- The gripping surface of a free roller on a mecanum wheel. Nine rollers share a wheel, so each one touches the floor for at least 40° of a turn.
- Core: nylon, 10 mm across, with a flange 12 mm across at each end, 39 mm apart inside.
- Place: the roller's axis passes 39 mm from the wheel's axle, at 45° to it.
- The wheel must roll as a circle of 97 mm.
- Loads: up to 110 N on the floor when someone leans on the robot, and up to 29 N along the roller when the motor pushes hardest.
- Hard indoor floors, no marks, dry. It must not creep along the core or come off.
- Quantity: 43,200 a year.

The rolling circle fixes the middle: 2 × (48.5 - 39) = 19 mm across. Because the roller crosses the wheel at 45°, a plain cylinder would stand outside the circle at its ends. The tread is therefore a barrel, an arc that falls to 14.4 mm at the ends and follows the circle within 0.2 mm.

At 43,200 a year I injection-mould it in TPE directly over the core. This saves glue and a separate fitting step. The TPE must be a grade made to bond to nylon: ordinary grades don't stick to it, and the tread could then shrink away from the flanges and creep between them. The tread fills the full 39 mm between the flanges, which take the push along the roller: 29 N over a step of 35 mm² is 0.8 MPa.

The rubber is 4.5 mm thick in the middle and 2.2 mm at the ends before rounding, which is 1.2 mm above the flanges. The outer edges have a 0.8 mm radius.

The model, in CadQuery:

```python
"""Roller tread. The barrel follows the wheel's round envelope within 0.2."""

import cadquery as cq

ROLLER_D = 19
ROLLER_L = 43
ROLLER_FLANGE_T = 1.6
THRUST_H = 0.4
TREAD_L, TREAD_END_D, TREAD_EDGE = ROLLER_L - 2 * (ROLLER_FLANGE_T + THRUST_H), 14.4, 0.8
CORE_D = 10

end = TREAD_L / 2
section = (
    cq.Sketch()
    .arc((TREAD_END_D / 2, -end), (ROLLER_D / 2, 0), (TREAD_END_D / 2, end))
    .segment((CORE_D / 2, end))
    .segment((CORE_D / 2, -end))
    .close()
    .assemble()
    .vertices(">X")
    .fillet(TREAD_EDGE)
    .reset()
)
tread = cq.Workplane("XZ").placeSketch(section).revolve(360, (0, 0, 0), (0, 1, 0))

result = tread
```
